Output wheel and shaft of a winch servo. Heights are from the underside of its lower bearing.

- Lower bearing, 5 x 8 x 2, at 0 to 2: its inner ring sits on a fixed hollow boss.
- Upper bearing, 6 x 10 x 2.5, at 11.2 to 13.7: its outer ring sits in the cover, whose bearing boss ends at 14.7.
- Driven at 11.1 centres by a 10-tooth pinion: module 0.6, 25°, shift +0.2, heights 2.1 to 7.8. Reduction 2.7:1, 62 N.
- The room is 17.6 wide. A wheel passes over at 7.8, as near as 3.3 to the axis; a stop ring, 11.4 to 13.4 across, ends at 7.3.
- Drum: 25-tooth spline, 5.9 across, ending at 18.3, with a 2.6 tapping screw. It must clear the cover, whose four posts, from 6.5 off the axis outwards, end at 16.4.
- A fixed 3 mm trimmer shaft reaches up to 4.7 on the axis; a screwdriver must reach it from the shaft's end.
- Stall: 0.5 N·m, plus 38 N sideways at the tip.
- 50,000 a year.

Wheel, shaft and spline are one acetal moulding, so no joint has to carry the 0.5 N·m. The wheel has 27 teeth and is 17.2 mm across, about all the room allows.

The lower bearing's outer ring presses into a 7.94 mm seat in the hub; the upper inner ring slips on a 5.96 mm journal. Both bearings can thus be pressed in by their outer rings.

The trimmer must stay still while the gear turns, so its shaft ends in a round room of 3.8 mm. Above this a hole of about 2.1 mm takes the drum's screw and lets a screwdriver through. At the spline's 5.4 mm root circle, stall torque gives about 17 MPa of shear, which acetal bears.

The drum stops on a shoulder at 15.2, 0.5 mm clear of the cover's bearing boss. The cover's posts stand 1.2 mm higher than this shoulder, so the drum needs a neck: up to a height of 17 it may be no more than 12 mm across. A 3 mm deep dish in the wheel leaves a rim of 1.7 mm and a web of about 2 mm. The rim also meets the stop ring if the shaft is pulled.

The part in CadQuery (millimetres):

```python
"""Output gear, its shaft pointing up.

The solid's z = 0 is the hub's underside, 0.2 above the underside of the lower bearing.
DECK, BOSS_TOP, SHAFT_TIP, OUTPUT_WHEEL_TOP and the names in _Z count from the servo's base, 25.6 below the underside of that bearing.
"""

from math import acos, cos, pi, radians, sin, tan
import cadquery as cq

DRAFT = 0.5
INSIDE_R, ROOT_R, LEAD_IN = 0.5, 0.3, 0.3  # corners of rooms, roots of walls and bosses, mouths of seats
BOSS_TOP = 40.3
DECK = 23.4
PAD_H = 0.6
STAGES = [(10, 50, 0.3, 0.2, 1.2, 0.85, 1.2), (10, 44, 0.35, 0.25, 1.25, 0.85, 1.7), (9, 33, 0.45, 0.25, 1.2, 0.85, 3.1), (10, 27, 0.6, 0.2, 1.15, 0.8, 5)]
PRESSURE_ANGLE, BACKLASH = 25, 0.07  # the backlash comes off the wheels
TIP_CLEARANCE, ROOT_ROUND = 0.2, 0.3  # in modules
FACES = [face for *_, face in STAGES]
END_PLAY = 0.1
WHEEL_GAP = 0.5
FIRST_RECESS = (3.8, 0.3)
FIRST_Z = DECK + PAD_H + END_PLAY - FIRST_RECESS[1]
SECOND_Z = FIRST_Z + FACES[0] + WHEEL_GAP
THIRD_Z = SECOND_Z + FACES[1] + WHEEL_GAP
OUTPUT_Z, SHAFT_TIP = 25.8, 43.9
SPLINE_TEETH, SPLINE_D, SPLINE_ROOT_D, SPLINE_R = 25, 5.9, 5.4, 0.12
SPLINE_Z = BOSS_TOP + 0.5  # a drum that is screwed down stops on this shoulder, clear of the cover
HORN_HOLE_D = 2.1  # for a 2.6 tapping screw; a screwdriver reaches the trimmer through it
UPPER_BEARING, UPPER_BEARING_Z = (6, 10, 2.5), 36.8  # MR106
LOWER_BEARING, LOWER_BEARING_Z = (5, 8, 2), 25.6  # MR85
RING_GRIP, RING_SLIP = 0.06, 0.04  # each outer ring is pressed into its seat, each inner ring slips on
RING_T = 0.55
RING_RELIEF = 0.2
OUTPUT_PLAY = 0.2
HUB_D = 10.8
HUB_H = 1.8
OUTPUT_DISH = (7, 11.2, 3)
OUTPUT_WHEEL_TOP = THIRD_Z + FACES[3]
TRIM_ROOM_D, TRIM_ROOM_H = 3.8, 6  # round, so that the gear turns free of the trimmer


def level(z):
    return cq.Workplane("XY", origin=(0, 0, z))


def lean(height, angle=DRAFT):
    """How far a drafted wall moves in over this height."""
    return height * tan(radians(angle))


def polar(radius, angle):
    return radius * cos(angle), radius * sin(angle)


def tip_diameter(count, module, addendum):
    return module * (count + 2 * addendum)


def teeth(z, height, count, module, shift, addendum, mate_addendum, thinning):
    """An involute spur gear with round roots, the middle of one tooth gap on +x."""
    pressure = radians(PRESSURE_ANGLE)
    base_r = module * count / 2 * cos(pressure)
    tip_r = tip_diameter(count, module, addendum) / 2
    root_r = module * (count / 2 - mate_addendum - TIP_CLEARANCE)

    def half_gap(radius):
        roll = acos(min(1, base_r / radius))
        return (pi / 2 - 2 * shift * tan(pressure) + thinning / module) / count + tan(roll) - roll - tan(pressure) + pressure

    start, end = root_r + ROOT_ROUND * module, tip_r + 0.05 * module
    radii = [start + (end - start) * k / 6 for k in range(7)]
    left, right = ([polar(r, side * half_gap(r)) for r in radii] for side in (1, -1))
    gap = (
        level(z)
        .spline(left)
        .threePointArc((end, 0), right[-1])
        .spline(right[::-1])
        .threePointArc((root_r, 0), left[0])
        .close()
        .extrude(height)
        .val()
    )
    gaps = [gap.rotate((0, 0, 0), (0, 0, 1), 360 * k / count) for k in range(count)]
    return level(z).circle(tip_r).extrude(height).cut(cq.Compound.makeCompound(gaps))


def wheel_teeth(stage, z, height):
    """A gap faces the pinion, which lies toward +x."""
    _, count, module, shift, mate_addendum, addendum, _ = STAGES[stage]
    return teeth(z, height, count, module, -shift, addendum, mate_addendum, BACKLASH)


def dish(top, inner_d, outer_d, depth):
    """The ring that is cored out of a wheel's upper face."""
    slant = lean(depth, 5)
    return (
        cq.Workplane("XZ")
        .polyline([(inner_d / 2, top), (inner_d / 2 + slant, top - depth), (outer_d / 2 - slant, top - depth), (outer_d / 2, top)])
        .close()
        .revolve(360, (0, 0), (0, 1))
        .faces("<Z")
        .edges()
        .fillet(min(INSIDE_R, 0.8 * depth))
    )


_, outside, width = LOWER_BEARING
heights = (LOWER_BEARING_Z + width, OUTPUT_WHEEL_TOP, UPPER_BEARING_Z - OUTPUT_PLAY - LEAD_IN, SPLINE_Z, SHAFT_TIP)
seat_floor, wheel_top, journal_z, spline_z, tip = (z - OUTPUT_Z for z in heights)
journal_r = (UPPER_BEARING[0] - RING_SLIP) / 2
point = SPLINE_R * (1 / sin(pi / 4) - 1)
radii = (SPLINE_D / 2 + point, SPLINE_ROOT_D / 2 - point)

# Spline, its end rounded for the horn; it also leads the upper bearing onto the journal
corners = [polar(radii[k % 2], k * pi / SPLINE_TEETH) for k in range(2 * SPLINE_TEETH)]
serration = cq.Sketch().polygon([*corners, corners[0]]).vertices().fillet(SPLINE_R)
spline = (
    level(spline_z)
    .circle(UPPER_BEARING[0] / 2)
    .extrude(tip - spline_z)
    .faces(">Z")
    .edges()
    .fillet(2 * LEAD_IN)
    .intersect(level(spline_z).placeSketch(serration).extrude(tip - spline_z))
)

# Journal, column, wheel and hub
shaft = (
    cq.Workplane("XZ")
    .polyline([
        (0, wheel_top),
        (journal_r + lean(journal_z - wheel_top), wheel_top),
        (journal_r, journal_z),
        (journal_r, spline_z),
        (0, spline_z),
    ])
    .close()
    .revolve(360, (0, 0), (0, 1))
)
gear = (
    wheel_teeth(3, HUB_H, wheel_top - HUB_H)
    .cut(dish(wheel_top, *OUTPUT_DISH))
    .union(level(0).circle(HUB_D / 2).extrude(HUB_H, taper=-1))
    .edges(cq.selectors.NearestToPointSelector((0, 0, HUB_H)))
    .fillet(ROOT_R)
    .union(shaft)
    .union(spline)
)

# Bearing seat, room for the trimmer's shaft, hole for the horn screw
trim_room = (
    level(seat_floor)
    .circle(TRIM_ROOM_D / 2)
    .extrude(TRIM_ROOM_H - seat_floor, taper=1)
    .faces(">Z")
    .edges()
    .fillet(ROOT_R)
)
depth = tip - TRIM_ROOM_H
horn_hole = cq.Solid.makeCone(
    (HORN_HOLE_D - lean(depth)) / 2, (HORN_HOLE_D + lean(depth)) / 2, depth, pnt=cq.Vector(0, 0, TRIM_ROOM_H)
)
horn_lead_in = cq.Solid.makeCone(
    HORN_HOLE_D / 2, HORN_HOLE_D / 2 + LEAD_IN, 2 * LEAD_IN, pnt=cq.Vector(0, 0, tip - 2 * LEAD_IN)
)
gear = (
    gear
    .cut(level(0).circle((outside - RING_GRIP) / 2).extrude(seat_floor))
    .cut(level(0).circle(outside / 2 + lean(LEAD_IN, 30)).extrude(2 * LEAD_IN, taper=30))
    .cut(level(seat_floor).circle(outside / 2 - RING_T).extrude(RING_RELIEF))
    .cut(trim_room)
    .cut(horn_hole)
    .cut(horn_lead_in)
)

result = gear
```
